- Lets the user of a 12-tonne jack close the gap to the load by hand, then carries that load.
- It turns in the ram, a tube 31.9 mm outside. Down from the ram's top: 8 mm of clear 24.5 mm bore, then 30 mm of Tr 24 x 4 thread, then clear bore again.
- It must rise 60 mm and not come out. Below the thread there is 72 mm of free depth, 24.5 mm wide.
- Load: 117.7 kN, half as much again in the proof test. It must not turn back under load.
- On top it meets flat pads at least 40 mm across, or axle beams, sometimes greasy.
- Closed, the ram's top stands 189 mm above the ground, and the jack must pass under 220 mm.
- Outdoor use, 50,000 a year.

The thread's core is only 19.5 mm, so the rated load gives 394 MPa and the proof load 591, before any bending. I therefore forge the screw from 42CrMo4 and harden and temper it to 40 HRC, for a yield of about 1,100 MPa.

Forging also forms the wide saddle without cutting a 31 mm bar down to 24. The saddle is 9 mm high, which keeps the closed jack at 198 mm. Two crossed grooves, 2 mm deep, give it some grip.

The shank is 98 mm long: 38 mm to reach the end of the ram's thread, plus 60 mm of travel. An M8 hole in its foot holds a stop washer that cannot pass the thread. Under the saddle a 23 mm neck, 6 mm long, gives the thread its run-out and sits in the ram's clear bore.

At 4 mm pitch the lead angle is 3.3°, low enough to lock by friction.

CAD program (CadQuery, mm):

```python
"""Extension screw."""

from math import radians, tan
import cadquery as cq

SCREW_TRAVEL = 60
RAM_THREAD_L = 38
SADDLE_D = 31
SADDLE_H = 9
SADDLE_GROOVE = 2
SCREW_D = 24
PITCH = 4
SCREW_ROOT = 19.5
GROOVE_TIP = 1.45
SCREW_NECK, RUN_OUT = 23, 6
POINT = tan(radians(31))  # depth of a drill's point over its radius
SCREW_L = SCREW_TRAVEL + RAM_THREAD_L


def turned(*profile):
    """Revolves a profile of (diameter, z) points about Z."""
    points = [(d / 2, z) for d, z in profile]
    return cq.Workplane("XZ").polyline(points).close().revolve(360, (0, 0, 0), (0, 1, 0))


def drilled(d, depth, tap_d, tap_depth):
    """The room that drills and taps leave, from z = 0 downward."""
    hole = turned((0, 1), (d, 1), (d, -depth), (0, -depth - d / 2 * POINT))
    tap = cq.Workplane("XY", origin=(0, 0, -tap_depth)).circle(tap_d / 2).extrude(tap_depth + 1)
    return hole.union(tap)


def thread_turn(root, crest):
    """One turn of a trapezoidal groove, from z = 0 upward."""
    past = crest + 0.6
    wide = GROOVE_TIP / 2 + (past - root) / 2 * tan(radians(15))
    helix = cq.Wire.makeHelix(PITCH, PITCH, root / 2)
    return (
        cq.Workplane("XZ")
        .polyline([(root / 2, -GROOVE_TIP / 2), (past / 2, -wide), (past / 2, wide), (root / 2, GROOVE_TIP / 2)])
        .close()
        .sweep(cq.Workplane(obj=helix), isFrenet=True)
    )


SCREW_SHANK = [(SCREW_ROOT - 0.5, -SCREW_L), (SCREW_D, 2.5 - SCREW_L), (SCREW_D, -RUN_OUT - 1), (SCREW_NECK, -RUN_OUT), (SCREW_NECK, 0), (SADDLE_D - 0.4, 0), (SADDLE_D, 0.2)]
SADDLE = [(SADDLE_D, SADDLE_H - 1), (SADDLE_D - 2, SADDLE_H)]
STOP_HOLE = (6.8, 21, 8, 17)

screw = turned((0, -SCREW_L), *SCREW_SHANK, *SADDLE, (0, SADDLE_H))
for plane in ("XZ", "YZ"):
    screw = screw.cut(
        cq.Workplane(plane)
        .center(0, SADDLE_H + 3 - SADDLE_GROOVE)
        .circle(3)
        .extrude(SADDLE_D, both=True)
    )
screw = screw.cut(drilled(*STOP_HOLE).rotate((0, 0, 0), (1, 0, 0), 180).translate((0, 0, -SCREW_L)))
groove = thread_turn(SCREW_ROOT, SCREW_D)
for turn in range(1, (SCREW_L - RUN_OUT) // PITCH + 2):
    screw = screw.cut(groove.translate((0, 0, -RUN_OUT - turn * PITCH)))

result = screw
```
